In a benchtop DNA sequencer, this beam carries the ball rail on which the dosing head runs from side to side, and holds the rail's seat 40 mm above a 4 mm aluminium deck. Measured from the point on the deck under the rail's middle, the deck is supported 124 mm to either side; the rail is 24 mm wide and 288 mm long, with M4 holes at 0, ±40, ±80 and ±120 mm; two buffer stops, 7 mm across with M3 studs, stand on the same seat at ±71.5 mm and 16 mm ahead; and an M3 position sensor sits 85 mm to the right, 20 mm behind and 36 mm up. A hand may press the head down with 50 N as far as 230 mm ahead, upright legs leave 292 mm for the length, weight counts because two people lift the instrument, and 200 are needed a year.

The rail needs a straight seat 40 mm above the deck, so I saw the beam from 40 mm square 6061-T6 bar. The bar's own height sets the seat, and only drilling and tapping in a jig remain. It is anodised black.

The width also suits the stops. They reach 16 + 3.5 = 19.5 mm ahead of the middle, and the beam reaches 20 mm. The length of 288 mm supports the whole rail and leaves 2 mm to each leg.

Three M4 threads in the underside, at 0 and ±124 mm, tie it to the deck and its supports. With 50 N on the head, the beam tips about its front edge: 50 × (230 − 20) / 20 = 525 N, which even one M4 screw bears.

Solid aluminium weighs 4 × 4 × 28.8 cm × 2.7 g/cm³ = 1.2 kg. Steel would weigh 3.6 kg.

The model, in OpenSCAD:

```openscad
// Beam. The point on the deck under the rail's middle lies at [0, 88, 258]; x runs to the right, y to the rear and z up.

$fn = 96;
eps = 0.01;

PITCH = [[2, 0.4], [3, 0.5], [4, 0.7], [5, 0.8], [8, 1.25]];  // ISO metric coarse

// The point, and its mirror image on the left.
function pair(p) = [for (side = [1, -1]) [side * p.x, p.y]];

DECK = [254, 258];
BEAM = [288, 40];  // the cross rail lies on top of its beam
BEAM_Y = 88;
BEAM_FEET = pair([124, BEAM_Y]);
BEAM_SCREWS = concat([[0, BEAM_Y]], BEAM_FEET);
RUNNER = [46, 40, 14];
X_TRAVEL = 45;
X_RAIL_HOLES = [-120, -80, -40, 40, 80, 120, 0];
BEAM_TOP = DECK[1] + BEAM[1];
CARRIAGE_EDGE = 42;
CARRIAGE_Z = BEAM_TOP + RUNNER[2];
BUFFER_D = 7;
BUFFER_OFF = 16;
X_BUFFERS = pair([X_TRAVEL + (RUNNER[0] + BUFFER_D) / 2, BEAM_Y - BUFFER_OFF]);
HOME_NOSE = 17;
HOME_GAP = 1;
X_HOME = [CARRIAGE_EDGE + X_TRAVEL - 2, BEAM_Y + BEAM[1] / 2, CARRIAGE_Z - HOME_GAP - HOME_NOSE];

// Hole going down from the origin.
module hole(d, depth) {
    translate([0, 0, -depth])
        cylinder(d = d, h = depth + eps);
}

// Blind thread, with the drill two pitches deeper.
module tapped(d, depth) {
    pitch = lookup(d, PITCH);
    hole(d, depth);
    hole(d - pitch, depth + 2 * pitch);
}

module beam() {
    difference() {
        translate([-BEAM[0] / 2, BEAM_Y - BEAM[1] / 2, DECK[1]])
            cube([BEAM[0], BEAM[1], BEAM_TOP - DECK[1]]);

        for (x = X_RAIL_HOLES)
            translate([x, BEAM_Y, BEAM_TOP])
                tapped(4, 8);

        for (p = X_BUFFERS)
            translate([p.x, p.y, BEAM_TOP])
                tapped(3, 7);

        translate(X_HOME)
            rotate([-90, 0, 0])
                tapped(3, 7);

        for (p = BEAM_SCREWS)
            translate([p.x, p.y, DECK[1]])
                rotate([180, 0, 0])
                    tapped(4, 10);
    }
}

beam();
```
